A milling tailstock's head swings on this bolt and is then clamped by it with 16 kN. Measured back from its seat, which lies at the bottom of a recess 26.5 mm across and 8 mm deep, the bolt passes 40 mm of iron bored 20 mm, then a 15 mm wide vertical slot, and in a pocket behind that slot a block 16 mm thick, bored 20 mm and centred at 57 mm; a vertical 8 mm screw crosses the bolt's axis at the same 57 mm and must stay free when the bolt shifts forward with its nut slack. A 12 mm washer bears at 76 mm with an M12 nut behind it, nobody can hold the front end while the nut is turned, and 300 are needed a year.

Pivot, clamp and passage for a screw all share one axis, so little section is left, least of all in the relief before the thread, and that decides the material. I turn the bolt from quenched and tempered 42CrMo4, mill it and black it.

The neck is 19.96 mm, a close fit in both bores. From 39 mm back it has flats 14.6 mm apart, which bear on the 15 mm slot and take the nut's torque. The 25.5 mm head can then be plain and sit flush in its recess.

The screw's window is 9.5 mm wide and 12 mm long, centred at 58 mm. That leaves 3 mm for the bolt to come forward, about 1.7 turns of the nut. The two strips beside the window total about 80 mm². The relief before the M12 thread, 9.55 mm across, has 72 mm² and is the weakest place: 16 kN gives 223 N/mm² there. The thread ends at 103 mm, beyond washer and nut.

The part in build123d (millimetres):

```python
"""Pivot bolt: z runs back from the seat of its head.

FRONT, NECK_END, BOLT_END and the names in _Y count from a plane 11 mm behind that seat.
"""

from math import cos, radians
from build123d import *

PITCH = {5: 0.8, 6: 1, 8: 1.25, 10: 1.5, 12: 1.75}  # ISO metric coarse
PLAY = 0.04
EDGE = 0.5
FACE_Y = 29
SPINE_Y = 65
SLOT_W = 15
LIFT_Y = 46
FRONT = -19
PIVOT = 20
PIVOT_HEAD = 25.5
PIVOT_HEAD_H = 8
CENTRE_HOLE = 3.5
WASHER_T = 12
CLAMP_THREAD = 12
FLATS = SLOT_W - 0.4
NECK_END = SPINE_Y - 2
BOLT_END = SPINE_Y + WASHER_T + 15
PASSAGE_Y, PASSAGE_L, PASSAGE_W = LIFT_Y + 1, 12, 9.5


def turned(profile):
    """A solid of revolution from (radius, z), listed along z."""
    with BuildPart() as part:
        with BuildSketch(Plane.XZ):
            Polygon((0, profile[0][1]), *profile, (0, profile[-1][1]), align=None)
        revolve(axis=Axis.Z)
    return part.part


def threaded_end(d, shoulder, tip):
    """Profile of a thread: relief, crest, chamfer."""
    root, relief = d / 2 - 0.7 * PITCH[d], shoulder + 2 * PITCH[d]
    return [(root, shoulder), (root, relief), (d / 2, relief), (d / 2, tip - 0.7 * PITCH[d]), (root, tip)]


def bolt_end(seat, neck):
    # Neck and thread of a clamp bolt whose head bears at y = seat
    return [(neck / 2, 0), (neck / 2, NECK_END - seat - EDGE), (neck / 2 - EDGE, NECK_END - seat), *threaded_end(CLAMP_THREAD, NECK_END - seat, BOLT_END - seat)]


def flats(start):
    # What two flats take off a neck, so that the upright's slot keeps it from turning
    with BuildPart() as cut:
        with Locations((0, 0, start)), GridLocations(FLATS + 5, 0, 2, 1):
            Box(5, PIVOT, 40, align=(Align.CENTER, Align.CENTER, Align.MIN))
    return cut.part


PIVOT_SEAT = FRONT + PIVOT_HEAD_H
PIVOT_FLATS = FACE_Y - 1 - PIVOT_SEAT
PIVOT_PROFILE = [(PIVOT_HEAD / 2 - EDGE, -PIVOT_HEAD_H), (PIVOT_HEAD / 2, EDGE - PIVOT_HEAD_H), (PIVOT_HEAD / 2, 0), *bolt_end(PIVOT_SEAT, PIVOT - PLAY)]

with BuildPart() as bolt:
    add(turned(PIVOT_PROFILE))
    add(flats(PIVOT_FLATS), mode=Mode.SUBTRACT)
    with Locations((0, 0, -PIVOT_HEAD_H)):
        Cone(CENTRE_HOLE / 2, 0, CENTRE_HOLE * cos(radians(30)), align=(Align.CENTER, Align.CENTER, Align.MIN), mode=Mode.SUBTRACT)
    # the lift screw passes through, with room for the bolt to float when its nut is slack, and to turn until its flats bear
    with BuildSketch(Plane.XZ):
        with Locations((0, PASSAGE_Y - PIVOT_SEAT)):
            SlotOverall(PASSAGE_L, PASSAGE_W, rotation=90)
    extrude(amount=PIVOT, both=True, mode=Mode.SUBTRACT)

result = bolt.part
```
